A small belt pulley is held on the lower end of its shaft by one M5 screw. We need the washer that passes the screw's force to the pulley; 400 a year.

The pulley's bore is 14 mm with a 5 mm wide keyway. The bore ends in a counterbore 18.5 mm across and 5 mm deep, and the shaft stops 0.5 mm short of the counterbore's floor. A plastic cover lies 1.5 mm beyond the pulley's end and must not be touched. The screw's button head is 2.75 mm high and sits on a lock washer 0.6 mm thick and 9 mm across.

The joint reverses all day under a heavily loaded belt, so the full 5.5 kN of screw force has to reach the pulley and stay there. It runs dry, at up to 530 rpm.

Height is the difficulty. From the counterbore's floor to the cover there are 6.5 mm; head and lock washer take 3.35 of them.

The washer bridges the 14 mm bore. It is 18 mm across to enter the counterbore, with a 5.5 hole. At 2 mm thick its section is (18 - 5.5) x 2² / 6 = 8.3 mm³. The force moves from a mean radius of 3.6 out to 8 mm, which makes 5500 x 4.4 / π = 7,700 N mm and about 930 MPa.

Mild steel would dish at that and let the screw go slack. To stay under 235 MPa it would have to be 4 mm thick, and the head would then hit the cover. So the washer is hard spring steel strip. With 2 mm the stack is 5.35 mm high, 1.15 short of the cover.

Hard strip is laser cut, tumbled and blackened; milling or punching it would be hard on tools.

CAD program (CadQuery, mm):

```python
"""Pinion washer."""

import cadquery as cq

CLEAR = {3: 3.4, 4: 4.5, 5: 5.5, 6: 6.6, 8: 9}
END_WASHER_T = 2  # hard strip: an end washer spans its pulley's bore, and hands the screw's whole preload to the hub
PINION_WASHER = (18, CLEAR[5], END_WASHER_T)


def make_ring(outside, bore, height):
    return cq.Workplane("XY").circle(outside / 2).circle(bore / 2).extrude(height)


result = make_ring(*PINION_WASHER)
```
